A robot's display head sits on this one visible column, which also hides the head's lead.

Datum: the top plate's upper face, at the middle of its screws.

- Plate: 6 mm aluminium with four 5.5 mm holes, 48 mm apart across and 20 fore and aft, and a 20 mm cable hole in the middle.
- Hinge axis: level, 134 mm up and 37.6 mm forward.
- Head: two steel cheeks turn on 8 mm shoulder screws with M6 threads. Their friction washers bear on faces 36 mm apart, pressed with 450 N a side.
- Tilt stops: a 4 mm pin each side, 11 mm ahead of the axis and 10 degrees upward from it.
- Lead: 6 mm, with a 10 mm plug already on it, passing between the hinge's sides.
- Top cap: the foot stands in its opening of 72.5 x 46.5 mm.
- Head's collar: its mouth, 63 x 41 mm and 15 mm behind the axis, surrounds the column's end and tilts 15 degrees either way from it.
- Load: 25 N at 298 mm up, either way, and a head of 1.6 kg.

1,000 a year, indoors.

The column must bend forward, be hollow and end in a fork. Milling that from solid would need two halves and a joint in view, so I cast it in A356 in a gravity die, with a sand core for the passage.

The outside is 60 x 30 mm with 4 mm walls, which thin to 3.3 mm at front and back just where the column meets the foot's flare. A push of 25 N gives 7.5 N m at the foot, under 2 MPa in that section, so casting sets the wall and not strength. The foot spreads to 70 x 44 mm to take four M5 threads, 10 mm deep, from below.

At the top two lugs stand 20 mm apart inside, and the plug passes between them. Their outer faces are milled to 36 mm for the friction washers. The pivot is drilled through both in line and tapped M6.

The stop pins press into holes of 3.98 mm. If someone pushes the head against its stop with 4 N m, each pin takes about 180 N.

CAD program (FreeCAD, mm):

```python
"""Neck, drawn where it stands in the robot: the brief's datum lies at (0, 45, 802), with y forward and z up."""

import math
import FreeCAD as App
import Part
from FreeCAD import Vector


def grid(dx, dy, x=0, y=0):
    return [(x + sx * dx / 2, y + sy * dy / 2) for sy in (-1, 1) for sx in (-1, 1)]


TOP_Z, TOP_T = 796, 6
TOP_TOP = TOP_Z + TOP_T
NECK_Y, NECK_W, NECK_D, NECK_WALL, NECK_BEND, STUB, STUB_RISE = 45, 60, 30, 4, 24, 18, 10
FOOT_W, FOOT_D, FOOT_TOP, FLARE_TOP, FOOT_HOLLOW = 70, 44, 835, 842, 812
NECK_SCREWS, NECK_BORE = grid(48, 20, y=NECK_Y), 20
PIVOT_Z = 936
PIVOT_Y = NECK_Y + NECK_BEND * (1 - math.sin(math.radians(STUB_RISE))) + STUB * math.cos(math.radians(STUB_RISE))
LUG_X = 18
LUG_R = 13.5
LUG_NOSE = 2.5
SHOULDER_BACK = 11
STOP_R = 11
STOP_PIN_HOLE = 3.98


def tan(degrees):
    return math.tan(math.radians(degrees))


def rod(x, y, z0, z1, d):
    return Part.makeCylinder(d / 2, abs(z1 - z0), Vector(x, y, min(z0, z1)))


def neck_section(w, d, corner, z):
    """Crowned front and back, flat flanks and round corners."""
    crown = (w ** 2 / 4 + 3.5 ** 2) / (2 * 3.5)  # radius of the front and back
    # centre of the corner's arc, its middle and its end on the crown
    cx = w / 2 - corner
    rise = math.sqrt((crown - corner) ** 2 - cx ** 2)
    cy = d / 2 - crown + rise
    half = math.atan2(rise, cx) / 2
    mx, my = cx + corner * math.cos(half), cy + corner * math.sin(half)
    tx = cx * crown / (crown - corner)
    ty = d / 2 - crown + rise * crown / (crown - corner)

    edges = []
    for s in (1, -1):
        at = lambda x, y: Vector(s * x, NECK_Y + s * y, z)
        edges += [
            Part.LineSegment(at(w / 2, -cy), at(w / 2, cy)).toShape(),
            Part.Arc(at(w / 2, cy), at(mx, my), at(tx, ty)).toShape(),
            Part.Arc(at(tx, ty), at(0, d / 2), at(-tx, ty)).toShape(),
            Part.Arc(at(-tx, ty), at(-mx, my), at(-w / 2, cy)).toShape(),
        ]
    return Part.Face(Part.Wire(edges))


STUB_DIR = Vector(0, math.cos(math.radians(STUB_RISE)), math.sin(math.radians(STUB_RISE)))
STUB_FRAME = App.Placement(
    Vector(0, PIVOT_Y, PIVOT_Z),
    App.Rotation(Vector(-1, 0, 0), Vector(0, -STUB_DIR.z, STUB_DIR.y), STUB_DIR, "ZXY"))  # z runs out of the neck's end


def neck_sweep(section, short):
    """Carries a section along the neck's centre line, from the height FLARE_TOP to so far short of the pivot."""
    knee = PIVOT_Z - STUB * STUB_DIR.z - NECK_BEND * STUB_DIR.y
    rise = Vector(0, 0, knee - FLARE_TOP)
    centre, axis, angle = Vector(0, NECK_Y + NECK_BEND, knee), Vector(-1, 0, 0), 90 - STUB_RISE
    at_knee = section.translated(rise)
    at_stub = at_knee.rotated(centre, axis, angle)
    return [section.extrude(rise), at_knee.revolve(centre, axis, angle), at_stub.extrude(STUB_DIR * (STUB - short))]


def neck_core(past):
    """The hollow and the gap between the lugs; past lengthens both ends."""
    wide = neck_sweep(neck_section(NECK_W - 2 * NECK_WALL, NECK_D - 2 * NECK_WALL, 5, FLARE_TOP), STUB - 2)
    flare = Part.makeLoft([neck_section(w - 2 * NECK_WALL, d - 2 * NECK_WALL, 5, z).OuterWire
                           for w, d, z in ((FOOT_W - 2, FOOT_D - 2, FOOT_HOLLOW), (FOOT_W - 2, FOOT_D - 2, FOOT_TOP - 2), (NECK_W, NECK_D, FLARE_TOP))], True, True)
    fork = Part.makeBox(NECK_BORE, 2 * LUG_R + 6, SHOULDER_BACK + LUG_NOSE + LUG_R + past, Vector(-NECK_BORE / 2, -LUG_R - 3, -SHOULDER_BACK))
    bore = rod(0, 0, -STUB, -SHOULDER_BACK + 1, NECK_BORE - 1)
    w, d = NECK_W - 26, FOOT_D - 14
    foot = Part.makeBox(w, d, FOOT_HOLLOW + 1 - TOP_TOP + past, Vector(-w / 2, NECK_Y - d / 2, TOP_TOP - past))
    foot = foot.makeFillet(8, [e for e in foot.Edges if e.BoundBox.ZLength > 1])
    stub = [s.transformed(STUB_FRAME.toMatrix()) for s in (bore, fork)]
    return wide[0].multiFuse(wide[1:] + [foot, flare] + stub).removeSplitter()


def lug_wire(x, less):
    """The lugs' outline at x in the stub's frame, drawn in by less."""
    r, back = LUG_R - less, less - SHOULDER_BACK - 2
    a, b = Vector(x, -r, back), Vector(x, -r, LUG_NOSE)
    c, d = Vector(x, r, LUG_NOSE), Vector(x, r, back)
    return Part.Wire([
        Part.LineSegment(a, b).toShape(),
        Part.Arc(b, Vector(x, 0, LUG_NOSE + r), c).toShape(),
        Part.LineSegment(c, d).toShape(),
        Part.LineSegment(d, a).toShape(),
    ])


def neck_body(stock=0.0):
    """The outside; stock lies on the foot's face and on the lugs' cheeks."""
    foot = neck_section(FOOT_W, FOOT_D, 9, TOP_TOP - stock).extrude(Vector(0, 0, FOOT_TOP - TOP_TOP + stock))
    top = neck_section(NECK_W, NECK_D, 9, FLARE_TOP)
    flare = Part.makeLoft([neck_section(FOOT_W, FOOT_D, 9, FOOT_TOP).OuterWire, top.OuterWire], True, True)
    body = foot.multiFuse([flare] + neck_sweep(top, SHOULDER_BACK)).removeSplitter()

    for tilt in (-1.5, 1.5):  # draft on the end
        end = Part.makeBox(NECK_W + 4, NECK_D + 4, 5, Vector(-(NECK_W + 4) / 2, -(NECK_D + 4) / 2, 0))
        place = STUB_FRAME * App.Placement(Vector(0, 0, -SHOULDER_BACK), App.Rotation(Vector(0, 1, 0), tilt))
        body = body.cut(end.transformed(place.toMatrix()))

    reach = LUG_X + stock
    less = reach * tan(1.5)
    lugs = Part.makeLoft([lug_wire(-reach, less), lug_wire(0, 0), lug_wire(reach, less)], True, True)
    return body.fuse(lugs.transformed(STUB_FRAME.toMatrix())).removeSplitter()


STOP_PIN_AT = Vector(0, PIVOT_Y, PIVOT_Z) + STUB_DIR * STOP_R

neck = neck_body().cut(neck_core(1))
holes = [rod(x, y, TOP_TOP, FOOT_HOLLOW, 5) for x, y in NECK_SCREWS]  # M5
holes.append(Part.makeCylinder(3, NECK_W, Vector(-NECK_W / 2, PIVOT_Y, PIVOT_Z), Vector(1, 0, 0)))  # M6
holes.append(Part.makeCylinder(STOP_PIN_HOLE / 2, NECK_W, STOP_PIN_AT - Vector(NECK_W / 2, 0, 0), Vector(1, 0, 0)))
neck = neck.cut(holes)

result = neck.removeSplitter()
Part.show(result)
```
